Needed: the piece that joins a miniature motor to its 10 x 12 mm gearbox. Positions (x, y) are from the motor axis, with x along the 10 mm side; the motor's flat face lies against the rear.
- Motor: a round nose, 3.98 mm across and 0.8 high, with a 0.1 mm radius at its root, at (0, 0); M1.2 threads in its face at (0, 4.2) and (0, -4.2).
- Two frame posts at (3, 3.6) and (-3, -3.6), each with a 2.9 mm shoulder in front and a 1.77 mm tail.
- A fixed 0.6 mm gear pin at (2, -3), loaded with about 10 N sideways.
- A gear, 5.6 mm over its tips, turns on that pin. Its thrust face runs 0.85 mm in front of the motor's face, and its teeth 1.0 mm.
- Motor torque at stall: 2.9 mN m.
- Yearly need: 500,000.

The gear leaves 0.85 mm in front of the motor, so this must be a thin flat plate with nothing proud on either side. I stamp it from 0.8 mm brass C260, which leaves 0.05 mm to the gear's thrust face.

A 4.0 mm hole takes the motor's nose and centres it, so the two screws only clamp. Their holes are 1.3 mm, countersunk to 2 mm in front. One screw lies under the gear, and a raised head would strike the teeth.

The nose hole's rear edge has a 0.15 mm chamfer at 45 degrees, so that the motor sits flat. A sharp edge would ride on the 0.1 mm radius at the nose's root and hold the motor about 0.06 mm off the plate. That radius ends 2.09 mm from the axis, and the chamfer opens the hole to 2.15 mm there. The other 0.65 mm of the hole's depth centres the nose.

The post holes are 1.8 mm and countersunk to 2.4 mm at the rear. The tails can be riveted flush there, so that they don't lift the motor. The pin's hole is 0.59 mm, a 0.01 mm press. One long edge has a notch, 0.8 mm wide and 0.35 deep.

The part in FreeCAD (millimetres):

```python
"""Rear plate. z = 0 is its front face, and z runs back toward the motor, which lies against z = 0.8."""

import FreeCAD as App
import Part
from FreeCAD import Vector

BODY_W, BODY_H = 10, 12
PLATE_T, PLATE_CORNER, PLATE_EDGE = 0.8, 0.6, 0.12
POST_AT = [(3, 3.6), (-3, -3.6)]
TAIL_HOLE = 1.8
TAIL_HEAD = 2.4
MOTOR_HOLE = 1.3
MOTOR_HEAD = 2
MOTOR_SCREW_AT = [(0, 4.2), (0, -4.2)]
NOTCH_W, NOTCH_DEEP = 0.8, 0.35
PIN_SEAT = 0.59
LONG_PIN_AT = (2, -3)
NOSE_HOLE = 4
NOSE_CHAMFER = 0.15  # at the rear, clear of the 0.1 radius at the nose's root


def plate_blank():
    """A gearbox plate before its holes, with the edges that die and tumbler round."""
    plate = Part.makeBox(BODY_W, BODY_H, PLATE_T, Vector(-BODY_W / 2, -BODY_H / 2, 0))
    corners = [e for e in plate.Edges if abs(e.CenterOfMass.z - PLATE_T / 2) < 0.01]
    plate = plate.makeFillet(PLATE_CORNER, corners)
    rims = [e for e in plate.Edges if abs(e.CenterOfMass.z - PLATE_T / 2) > 0.01]
    return plate.makeFillet(PLATE_EDGE, rims)


def countersunk_hole(hole, head, at, direction):
    """A 90 degree countersunk hole through the plate, from its head at the given point."""
    shank = Part.makeCylinder(hole / 2, PLATE_T, at, direction)
    sink = Part.makeCone(head / 2, hole / 2, (head - hole) / 2, at, direction)
    return shank.fuse(sink)


UP, DOWN = Vector(0, 0, 1), Vector(0, 0, -1)

part = plate_blank()
part = part.cut(Part.makeBox(2 * NOTCH_DEEP, NOTCH_W, PLATE_T,
                             Vector(-BODY_W / 2 - NOTCH_DEEP, -NOTCH_W / 2, 0)))
part = part.cut(countersunk_hole(NOSE_HOLE, NOSE_HOLE + 2 * NOSE_CHAMFER, Vector(0, 0, PLATE_T), DOWN))
for x, y in POST_AT:
    part = part.cut(countersunk_hole(TAIL_HOLE, TAIL_HEAD, Vector(x, y, PLATE_T), DOWN))
for x, y in MOTOR_SCREW_AT:
    part = part.cut(countersunk_hole(MOTOR_HOLE, MOTOR_HEAD, Vector(x, y, 0), UP))
part = part.cut(Part.makeCylinder(PIN_SEAT / 2, PLATE_T, Vector(*LONG_PIN_AT, 0)))

result = part.removeSplitter()
Part.show(result)
```
